We need the nut that closes a pool cleaner's swivel. A hand tightens and undoes it, yet six jolts a second must not loosen it. Heights are from its lower end.

- Chamber: outside thread 54.4 mm over the crests, pitch 3 mm, 1 mm deep, three turns, ending at 15.5. Two opposed pawls below the thread, up to 2.5 high, measure 56.1 mm over their tips, with 45° flanks.
- Fixed bearing: a flange of 52.4 mm from 15.5 to 18, which the nut clamps; above it a sleeve of 45.9 mm, narrowing to 45.6 mm at 32.8.
- Journal: turns inside the sleeve, 40.6 mm across, its top at 34.3. The nut keeps it in against a hose pull of 100 N and leaves it 0.7 mm free.
- Pipe: 35.3 mm, turning, passes out through the top.
- Frame: a sleeve of 59.6 mm bore surrounds the nut up to 18.5.

Wet hands, chlorinated water, sun. Quantity: 60,000 a year.

PP suits a nut that must spring: over its mould core, and over the pawls each time it is turned. It must be a UV-stabilised grade that bears chlorinated water, for plain PP turns brittle in the sun. The inside thread is only 1 mm deep, so the piece stretches by about 4% and strips off a plain core. An unscrewing mould isn't needed.

The mouth holds 36 notches. The skirt is about 1.6 mm thick between them and goes slightly oval as the pawls pass, then holds them, one click for every 10°. I expect about 1.3 N m to turn it, to be tested.

An inner shoulder at 18 mm clamps the bearing's flange. The lid is 2.5 mm thick with its underside at 35 mm, which leaves the journal its 0.7 mm. The eye is 36.5 mm, so the pipe runs clear while the journal's rim is caught. There 100 N make about 0.6 MPa.

The skirt, 58.8 mm at most, slips into the frame's sleeve. Above it, a rim and 18 finger ribs stay outside, where a wet hand can grip.

The part in CadQuery (millimetres):

```python
"""Collar. The hand nut: it clamps the fixed bearing (the locator) on the chamber, and keeps the journal (the bush) in against the hose's pull."""

import math
import cadquery as cq

DRAFT, CORE_DRAFT = 1, 0.6
WALL, LEAD_IN = 2.5, 0.5
RUNNING_PLAY = 0.3
SLIP_PLAY = 0.15
CHAMBER_THREAD_R = 27.2
THREAD_PITCH, THREAD_DEPTH, THREAD_CREST, THREAD_FLANK = 3, 1, 0.8, 30
THREAD_TURNS, THREAD_START, THREAD_L = 3, 5, 15.5
RATCHET_TEETH, RATCHET_H = 36, 2.5
COLLAR_PAWL = (0.5, 0.6, 45)  # grip, land and slope of the flanks: the collar's thin skirt springs oval by the grip
SLEEVE_S1 = 198
NOSE_S = 8
CHAMBER_S = 195
MOUTH_FLANGE_H = 6
DIAPHRAGM_S = NOSE_S - MOUTH_FLANGE_H
DIAPHRAGM_L = 150
INNER_GRIP = 16
STOP_PLAY = 0.5
INNER_S = DIAPHRAGM_S + DIAPHRAGM_L - INNER_GRIP
LOCATOR_S = INNER_S + INNER_GRIP + WALL + STOP_PLAY
LOCATOR_WALL = 2.2
WASHER_T = 1.5
WASHER_S = LOCATOR_S + 2 * WALL
SWIVEL_S = WASHER_S + WASHER_T
BUSH_R, BUSH_FLOOR, JOURNAL_PLAY, END_PLAY, COLLAR_TOP_T = 19.8, 3, 0.25, 0.7, 2.5
BUSH_PROUD = 1.5  # its gated end stands out of the bearing, so that the scar runs free
COLLAR_S0, COLLAR_RIM_S, COLLAR_STEP_S, COLLAR_S1 = CHAMBER_S - THREAD_L, SLEEVE_S1 + 0.5, 201.5, 217
COLLAR_SKIRT_R, COLLAR_RIM_R, COLLAR_R0, COLLAR_R1, COLLAR_RIBS = 29.4, 30.2, 26.4, 24.8, 18
BUSH_L = COLLAR_S1 - COLLAR_TOP_T - END_PLAY - SWIVEL_S
CUP_S = SWIVEL_S + BUSH_L - BUSH_PROUD
PIPE_S, PIPE_R0, PIPE_R1 = SWIVEL_S + BUSH_FLOOR, 17, 18.6
HEAD_S0 = 294


def slope(length, angle=CORE_DRAFT):
    return length * math.tan(math.radians(angle))


def section(corners):
    """Half the section of a round piece: corners (radius, z) or (radius, z, fillet)."""
    wire = cq.Wire.makePolygon([cq.Vector(c[0], 0, c[1]) for c in corners], close=True)
    for r, z, radius in (c for c in corners if len(c) > 2):
        point = cq.Vector(r, 0, z)
        corner = min(wire.Vertices(), key=lambda v: (v.Center() - point).Length)
        wire = wire.fillet2D(radius, [corner])
    return cq.Workplane("XZ").add(wire).toPending()


def ring(shape, count):
    """Copies of a shape, evenly round the axis."""
    return cq.Compound.makeCompound([shape.rotate((0, 0, 0), (0, 0, 1), 360 * k / count) for k in range(count)])


def grip_ribs(count, root, tip):
    """Finger ribs round a nut; root and tip: crest radius, z, width."""
    ends = [
        cq.Workplane("XY", origin=(crest - 1.4, 0, z)).rect(2.8 - 2 * 0.9, width - 2 * 0.9).offset2D(0.9).val()
        for crest, z, width in (root, tip)
    ]
    return ring(cq.Solid.makeLoft(ends, True), count)


def helical_ridge(radius, way, z):
    """A right-hand thread ridge that starts at z, in half turns. Its crest, at radius, faces out (way 1) or in (-1)."""
    flank = [(radius - way * below, THREAD_CREST / 2 + slope(below, THREAD_FLANK)) for below in (-0.3, THREAD_DEPTH + 0.4)]
    profile = section([(r, half) for r, half in flank] + [(r, -half) for r, half in reversed(flank)])
    ridge = profile.sweep(cq.Wire.makeHelix(THREAD_PITCH, THREAD_PITCH / 2, radius), isFrenet=True).val()
    return [
        ridge.rotate((0, 0, 0), (0, 0, 1), 180 * k).translate(cq.Vector(0, 0, z + k * THREAD_PITCH / 2))
        for k in range(2 * THREAD_TURNS)
    ]


def nut_bore(radius, height):
    """The radius of a threaded bore, at a height above its mouth, toward which it widens."""
    return radius + SLIP_PLAY + slope(THREAD_START + THREAD_TURNS * THREAD_PITCH - height, DRAFT)


def thread_cone(radius, inward):
    """A cone inside a threaded bore: both threads' crests follow it, so that the draft costs them no depth."""
    return section([(0, 0), *[(nut_bore(radius, h) - inward, h) for h in (0, THREAD_L)], (0, THREAD_L)]).revolve()


def ratchet_tooth(radius, tooth, play):
    """The plan of a pawl; with play, of the notch that it rests in."""
    grip, width, flank = tooth
    tip, land = nut_bore(radius, RATCHET_H / 2) + grip + play, (width + play) / 2
    root = radius - 0.2
    foot = land + slope(tip - root, 90 - flank)
    return cq.Workplane("XY").polyline([(root, -foot), (tip, -land), (tip, land), (root, foot)]).close()


def inside_thread(radius):
    """It bears under the flanks of the outside thread."""
    flank_to_flank = THREAD_CREST + slope(THREAD_DEPTH - SLIP_PLAY, THREAD_FLANK)
    first, *others = helical_ridge(radius + SLIP_PLAY - THREAD_DEPTH, -1, THREAD_START - flank_to_flank)
    return cq.Workplane(obj=first.fuse(*others)).cut(thread_cone(radius, THREAD_DEPTH - 0.02))


def ratchet(radius, tooth):
    """The notches in a nut's mouth."""
    notch = ratchet_tooth(radius, tooth, 0.1).extrude(RATCHET_H + 0.1, taper=DRAFT)
    return ring(notch.val(), RATCHET_TEETH)


def cup_radius(station):
    """The bearing bore of the locator."""
    return BUSH_R + JOURNAL_PLAY + slope(station - SWIVEL_S)


def pipe_radius(station):
    return PIPE_R0 + (PIPE_R1 - PIPE_R0) * (station - PIPE_S) / (HEAD_S0 - PIPE_S)


rim, step, top = (station - COLLAR_S0 for station in (COLLAR_RIM_S, COLLAR_STEP_S, COLLAR_S1))
mouth, shoulder, ceiling = nut_bore(CHAMBER_THREAD_R, LEAD_IN), THREAD_L + WALL, top - COLLAR_TOP_T
eye, guide = pipe_radius(COLLAR_S1) + 2 * RUNNING_PLAY, cup_radius(CUP_S) + LOCATOR_WALL + SLIP_PLAY - slope(BUSH_PROUD)
outside = [(COLLAR_SKIRT_R - slope(rim), 0, 0.3), (COLLAR_SKIRT_R, rim), (COLLAR_RIM_R, rim, 0.4), (COLLAR_RIM_R, step, 0.8), (COLLAR_R0, step), (COLLAR_R1, top, 1.2)]
inside = [(eye, top, 0.5), (eye + 0.05, ceiling, 0.3), (guide, ceiling, 0.6), (guide + slope(ceiling - shoulder), shoulder, 0.6),
          (nut_bore(CHAMBER_THREAD_R, shoulder), shoulder, 0.5), (mouth, LEAD_IN), (mouth + 0.4, 0)]
collar = (
    section(outside + inside)
    .revolve()
    .cut(ratchet(CHAMBER_THREAD_R, COLLAR_PAWL))
    .union(inside_thread(CHAMBER_THREAD_R))
    .union(grip_ribs(COLLAR_RIBS, (COLLAR_R0 + 2, step - 1, 4.2), (COLLAR_R1 + 1.5, top - 0.8, 3.4)))
)

result = collar
```
